- Upper clamping plate for a drone's four arms, and floor of its electronics bay and camera nose.
- Datum: frame centre, x right, y to the tail, mm. Arm axes lie 41° from x.
- Twelve M3 screws come up from below and must tighten here with no tool above: (±43.0, ±37.4), (±29.7, ±19.2), (±15.25, ±15.25). The last four run on upward to hold circuit boards.
- M3 screws pass up into standoffs at (±16.5, -34) and (±16.5, 43).
- Two camera cheeks, 6 thick and centred on x ±16, stand on it from y -110 to -89. Their screws pass through at (±16, -93).
- A nose bumper shares the cheeks' threads at (±16, -100.5).
- Each arm's 35 N thrust brings 5 N m, shared with a lower plate.
- Yearly need: 500.

Nobody can hold a nut under the boards, so the twelve screw places are reamed to 4.2 mm for M3 press nuts with a 4.28 mm shank. The nuts go in from above, and the screws pull their flanges down on the plate.

The sheet is 3 mm woven carbon fibre laminate with plies at 0/90° and ±45°, twice the length of the nuts' 1.5 mm shanks. It is routed, since the part is a flat outline with holes.

Phenolic is too weak here: full thrust levers an arm, held at its inner screw, up against the ear's end with 35 + 5000 / 31 = 196 N, and 9 mm further in, at the outer nut, that makes 1.8 N m on (17 - 4.2) × 3² / 6 = 19.2 mm³, or about 93 MPa, where phenolic cloth laminate breaks at about 100 MPa and nothing is left for a hard landing. The carbon laminate stands about 400 MPa, four times that stress. It conducts, so spacers on the four board screws must hold the boards' solder joints clear of the plate. Its dust conducts too and harms the lungs, so it is routed under extraction, with carbide or diamond cutters.

Four ears follow the arms to 66 mm from the centre, 9 mm beyond the outer nuts. The nose is 49 mm wide behind the cheeks' feet and narrows to 41 mm round them, with a notch in its front edge. Standoff, cheek and bumper screws get 3.2 mm clearance holes. Three windows on the centre line save mass where no screw needs the sheet.

CAD program (FreeCAD, mm):

```python
"""Middle plate."""

import math
import FreeCAD as App
import Part
from FreeCAD import Vector

M3_CLEAR = 3.2
PRESS_NUT_HOLE = 4.2
MIDDLE_T = 3  # woven carbon fibre laminate, plies at 0/90 and +/-45 degrees
ARM_ANGLE = 41  # from the cross axis
EAR_U, EAR_W = 66, 17  # end of the plates' clamping ears
OUTER_SCREW, INNER_SCREW = (57, 0), (35, -5)
STACK_PITCH = 30.5  # flight stack, M3
POST_X, POST_YS = 16.5, (-34, 43)
WAIST = (35, 17)
CROTCH = (26, 38)  # where an ear runs into nose or tail
NOSE_Y, NOSE_X, NOTCH_Y, NOTCH_XS = -111, 20.5, -106, (7, 11.5)
SHOULDER_X, SHOULDER_Y = 24.5, -77
MIDDLE_END = (21, 49)
WINDOW_R = 3
MIDDLE_WINDOWS = [(-61, 26, 26), (-31, 18, 20), (32, 18, 22)]
CAGE_Y = -88
CHEEK_X = 16
BUMPER_SCREW_Y = -12.5
FOOT_SCREW_Y = -5


def on_arm(u, v, angle=ARM_ANGLE):
    """A point of the right rear arm in the frame's plan."""
    c, s = math.cos(math.radians(angle)), math.sin(math.radians(angle))
    return u * c - v * s, u * s + v * c


def pair(x, y):
    return [(x, y), (-x, y)]


def four(x, y):
    return pair(x, y) + pair(x, -y)


def both_sides(half):
    """A whole outline from its right half."""
    return half + [(-x, y, r) for x, y, r in reversed(half)]


def outline(corners):
    """A face through corners given as x, y, radius."""
    points = [Vector(x, y, 0) for x, y, r in corners]
    arcs = []
    for i, (x, y, r) in enumerate(corners):
        p = points[i]
        back = (points[i - 1] - p).normalize()
        ahead = (points[(i + 1) % len(points)] - p).normalize()
        half_angle = back.getAngle(ahead) / 2
        setback = r / math.tan(half_angle)
        middle = (back + ahead).normalize() * (r / math.sin(half_angle) - r)
        arcs.append((p + back * setback, p + middle, p + ahead * setback))
    edges = []
    for i, (start, middle, end) in enumerate(arcs):
        edges.append(Part.LineSegment(arcs[i - 1][2], start).toShape())
        edges.append(Part.Arc(start, middle, end).toShape())
    return Part.Face(Part.Wire(edges))


OUTER_SCREWS, INNER_SCREWS = four(*on_arm(*OUTER_SCREW)), four(*on_arm(*INNER_SCREW))
STACK_SCREWS = four(STACK_PITCH / 2, STACK_PITCH / 2)
PRESS_NUTS = OUTER_SCREWS + INNER_SCREWS + STACK_SCREWS
POSTS = [p for y in POST_YS for p in pair(POST_X, y)]
CHEEK_FEET = pair(CHEEK_X, CAGE_Y + FOOT_SCREW_Y)
BUMPER_SCREWS = pair(CHEEK_X, CAGE_Y + BUMPER_SCREW_Y)
REAR_EAR = [(*WAIST, 3), (*on_arm(EAR_U, -EAR_W / 2), 2), (*on_arm(EAR_U, EAR_W / 2), 2), (*CROTCH, 6)]
EARS = [(x, -y, r) for x, y, r in reversed(REAR_EAR)] + REAR_EAR


def nose_plan(grow=0.0):
    """The right half of the notched nose, grown outward by a rim."""
    slant = grow * math.tan(math.radians(22.5))
    return [(NOTCH_XS[0] - slant, NOTCH_Y - grow, max(3 - grow, 0.5)), (NOTCH_XS[1] - slant, NOSE_Y - grow, 2 + grow),
            (NOSE_X + grow, NOSE_Y - grow, 3 + grow)]


step = SHOULDER_X - NOSE_X
shoulder = [(NOSE_X, SHOULDER_Y - step, 3), (SHOULDER_X, SHOULDER_Y, 3)]
up = Vector(0, 0, MIDDLE_T)
plate = outline(both_sides(nose_plan() + shoulder + EARS + [(*MIDDLE_END, 4)])).extrude(up)

cutters = []
for y, width, length in MIDDLE_WINDOWS:
    right_half = [(width / 2, y - length / 2, WINDOW_R), (width / 2, y + length / 2, WINDOW_R)]
    cutters.append(outline(both_sides(right_half)).extrude(up))
for x, y in PRESS_NUTS:
    cutters.append(Part.makeCylinder(PRESS_NUT_HOLE / 2, MIDDLE_T, Vector(x, y, 0)))
for x, y in POSTS + CHEEK_FEET + BUMPER_SCREWS:
    cutters.append(Part.makeCylinder(M3_CLEAR / 2, MIDDLE_T, Vector(x, y, 0)))

result = plate.cut(cutters)
Part.show(result)
```
